In a 1000/5 A split-core current transformer, this part carries the flux over the top of the conductor window and down both sides to a separate closing piece. The window is 81 mm wide and spans 35 to 161 mm above the base; the housing ends at 35 mm, coils 99 mm long slide onto the legs from below, centred ±58.5 mm from the middle and 98 mm up, and the top must stay below 190 mm. At 50 Hz the 199-turn winding needs 3.7 V at rated load, but the core must saturate before five times that voltage; 10,000 a year are required.

Saturation sets the section. I take 11 x 20 mm, with 95% steel. At 3.7 V the flux density is 3.7 / (4.44 x 50 x 199 x 0.00022 x 0.95) = 0.40 T. Grain-oriented steel saturates near 1.9 T, so the limit comes at about 4.7 times rated voltage. A quarter more section would give 5.9 and fail.

The strip is wound into a ring, so the flux follows the grain all round. The ring is annealed, impregnated and cut. Inside corners of 5 mm radius let the strip bend.

The cut lies 33.5 mm above the base, 2 mm beyond the lower bends, so both faces are plain 11 x 20 mm rectangles that can be lapped. They stand 1.5 mm below the end of the housing. The cross-member lies between 170 and 181 mm, clear of the window's wall.

CAD program (build123d, mm):

```python
"""U-core, drawn lying flat: x across, y up from the base, z across the strip's width."""

from build123d import *

BUILD, STRIP, BEND_R, LEG_X = 11, 20, 5, 58.5  # the section saturates near five times rated current with 15 VA
CORE_BOTTOM = 15.5
CORE_CUT = 33.5
CORE_TOP = 181
keep = Keep.TOP
cut = CORE_CUT

with BuildPart() as core:
    with BuildSketch(), Locations((0, (CORE_BOTTOM + CORE_TOP) / 2)):
        RectangleRounded(2 * LEG_X + BUILD, CORE_TOP - CORE_BOTTOM, BEND_R + BUILD)
        RectangleRounded(2 * LEG_X - BUILD, CORE_TOP - CORE_BOTTOM - 2 * BUILD, BEND_R, mode=Mode.SUBTRACT)
    extrude(amount=STRIP / 2, both=True)
    split(bisect_by=Plane.ZX.offset(cut), keep=keep)

result = core.part
```
